Below the camera head of a sewer crawler, a lamp body must light the invert ahead. It mounts on a flat flange; with x and z measured from the head's roll axis, the flange reaches x ±29.5 and down to z −43, while the head's housing stands forward above z −27. Two M3 screws come from behind at x ±14, z −33.5, and the wires through a 3 mm hole at x 0, z −34.5. Inside go two lamp boards, 30.4 × 9.4 × 1.6, giving off about 2 W each, behind one acrylic window of 71 × 32 × 2. Gas at 1 bar stands behind the flange, and water at 1 bar may press on the window; the range is −10 to 50 °C. The yearly number is 150.

The boards need a path for their heat and the window a stiff seat, so the body is milled from 6061 and anodised.

It is 76 × 37 × 16, with its top at z −28, 1 mm under the housing. The boards lie end to end in one pocket, 65 long and only 10 wide. But for a wire channel, the rest of the front is a solid floor, on which the window is bedded in 0.5 mm of adhesive. The window therefore spans 10 mm and sees 0.75 × 0.1 × (10/2)² = 1.9 MPa; over an open box 69 long and 30 high, where the factor falls to 0.65, it would see about 15.

A gap of 0.5 runs round the window's edge. Acrylic outgrows aluminium by about 0.2 mm over 71 mm and 60 °C.

The channel leads the wires up to the 3 mm port, which runs through the remaining 10 mm and is long enough to be potted against the gas. On the back, one O-ring groove encloses the port and both blind M3 threads, so the screws need no seals.

CAD program (build123d, mm):

```python
"""Chin lamp. Its window is bedded all over on the floor, and spans only the lamps' pocket."""

import math
from build123d import *

X, Y, Z = Vector(1, 0, 0), Vector(0, 1, 0), Vector(0, 0, 1)
CUT = Mode.SUBTRACT
BOTH = (1, -1)
PITCH = {2: 0.4, 2.5: 0.45, 3: 0.5, 4: 0.7, 5: 0.8, 6: 1, 8: 1.25}
GROOVES = {1: (1.6, 0.75), 1.5: (2, 1.15), 2: (2.7, 1.5)}  # O-ring cord: width and depth of its groove
RAMP = math.tan(math.radians(20))  # slope of the cones that lead a seal into a bore or on to a shaft
CHIN_HALF, CHIN_T, CHIN_TOP, CHIN_BOTTOM = 38, 16, -28, -65
CHIN_PORT_Z, CHIN_SCREW_X, CHIN_LAMPS = -35, 14, [(s * 17, -49) for s in BOTH]
CHIN_PORT_D = 3
CHIN_CHANNEL = 6.4
LAMP_L = 21
LAMP_R = 5
LAMP_DEPTH = 6
WINDOW_T = 2
GLUE_GAP = 0.5


def at(point, way=Z, turn=0):
    """A place whose z points along way."""
    way = Vector(way).normalized()
    across = Y if abs(way.X) > 0.99 else (X - way * way.X).normalized()
    return Plane(origin=Vector(point), x_dir=across, z_dir=way).location * Rot(0, 0, turn)


def outline(corners):
    """A polygon of (u, v) or (u, v, corner radius)."""
    turns = []
    for before, (u, v, *r), after in zip([corners[-1], *corners], corners, [*corners[1:], corners[0]]):
        here = Vector(u, v)
        back, on = ((Vector(*p[:2]) - here).normalized() for p in (before, after))
        half = math.radians(back.get_angle(on)) / 2
        r = r[0] if r else 0
        turns.append((here + back * (r / math.tan(half)), here + (back + on).normalized() * (r / math.sin(half) - r), here + on * (r / math.tan(half))))
    with BuildSketch() as sketch:
        with BuildLine():
            for (start, middle, end), following in zip(turns, [*turns[1:], turns[0]]):
                if (end - start).length > 1e-6:
                    ThreePointArc(start, middle, end)
                if (following[0] - end).length > 1e-6:
                    Line(end, following[0])
        make_face()
    return sketch.sketch


def rounded(u0, u1, v0, v1, r=0, grow=0):
    r = r + grow if r else 0
    return outline([(u0 - grow, v0 - grow, r), (u1 + grow, v0 - grow, r), (u1 + grow, v1 + grow, r), (u0 - grow, v1 + grow, r)])


def centred(width, height, r=0):
    return rounded(-width / 2, width / 2, -height / 2, height / 2, r)


def stadium(centre, length, r, angle=0):
    return Pos(*centre) * Rot(0, 0, angle) * centred(length + 2 * r, 2 * r, r)


def grown(shape, amount):
    with BuildSketch() as sketch:
        add(shape)
        offset(amount=amount)
    return sketch.sketch


def slab(sketch, way, start, end, mode=Mode.ADD):
    """Extrudes a sketch along X (drawn in y, z), Y (in x, z) or Z."""
    plane = Plane.YZ if way == X else Plane.XZ if way == Y else Plane.XY
    extrude(Pos(way * start) * (plane * sketch), amount=end - start, dir=way, mode=mode)


def groove(path, cord, way, face, into):
    """The groove of an O-ring along a closed path in a face; into: +1 or -1 along way."""
    width, depth = GROOVES[cord]
    slab(grown(path, width / 2) - grown(path, -width / 2), way, *sorted((face, face + into * depth)), CUT)


HOLES = []  # the hole table of the pieces built so far


def bore_out(points, way, profile):
    tool = Solid.revolve((Plane.XZ * outline(profile)).face(), 360, Axis.Z)
    add([at(p, way) * tool for p in points], mode=CUT)


def hole(points, way, steps, point=False, sink=0, fits=(), thread=None, ramps=None):
    """Holes from points on a face that looks along way: (diameter, depth) steps, a drill point, a 90 degree countersink; ramps: {diameter: length of the cone that leads a seal into it}."""
    ramps, profile = ramps or {}, [(0, 0)]
    for (d, end), start in zip(steps, [0, *(depth for _, depth in steps)]):
        mouth = sink if sink and not start else d + 2 * RAMP * ramps.get(d, 0)
        profile += [(mouth / 2, -start), *[(d / 2, -start - ramps.get(d, (mouth - d) / 2))] * (mouth > d), (d / 2, -end)]
    profile.append((0, -end - point * d / 2 / math.tan(math.radians(59))))
    bore_out(points, way, profile)
    HOLES.extend(dict(at=Vector(p), way=Vector(way).normalized(), steps=steps, point=point, sink=sink, fits=fits, thread=thread, ramps=ramps) for p in points)


def tapped(points, way, d, engaged, pitch=None, through=False, before=(), ramps=None, then=()):
    """Tapped holes for screws that engage so far, or tapped right through a wall of that thickness."""
    pitch = pitch or PITCH[d]
    depth = engaged if through else round(engaged + 1.55 * pitch, 1)
    core = [] if through else [(6.8 if (d, pitch) == (8, 1.25) else round(d - pitch - 0.001, 1 + (d < 3)), round(depth + 1.6 * pitch + 0.05, 1))]
    hole(points, way, [*before, (d, depth), *core, *then], point=not through and not then, thread=(d, pitch, through), ramps=ramps)


def chin_outline(grow=0):
    return rounded(-CHIN_HALF, CHIN_HALF, CHIN_BOTTOM, CHIN_TOP, 7, grow)


def chin_seal_path():
    return stadium((0, CHIN_PORT_Z + 1), 2 * CHIN_SCREW_X, 4.2)


def chin_room():
    """One pocket for both lamp boards, and the channel of their wires."""
    x, z = CHIN_LAMPS[0]
    return stadium((0, z), 2 * x + LAMP_L, LAMP_R) + stadium((0, (z + CHIN_PORT_Z - 0.5) / 2), CHIN_PORT_Z - 0.5 - z, CHIN_CHANNEL / 2, 90)


def chin_bed_outline():
    return chin_outline(-3.4)


with BuildPart() as part:
    slab(chin_outline(), Y, -CHIN_T, 0)
    slab(chin_outline(-2), Y, -CHIN_T, WINDOW_T - CHIN_T, CUT)
    slab(chin_bed_outline(), Y, -CHIN_T, WINDOW_T + GLUE_GAP - CHIN_T, CUT)
    slab(chin_room(), Y, -CHIN_T, LAMP_DEPTH - CHIN_T, CUT)
    groove(chin_seal_path(), 1, Y, 0, -1)
    tapped([(s * CHIN_SCREW_X, 0, CHIN_PORT_Z + 1.5) for s in BOTH], Y, 3, 5)
    hole([(0, 0, CHIN_PORT_Z + 0.5)], Y, [(CHIN_PORT_D, CHIN_T - LAMP_DEPTH)])

result = part.part
```
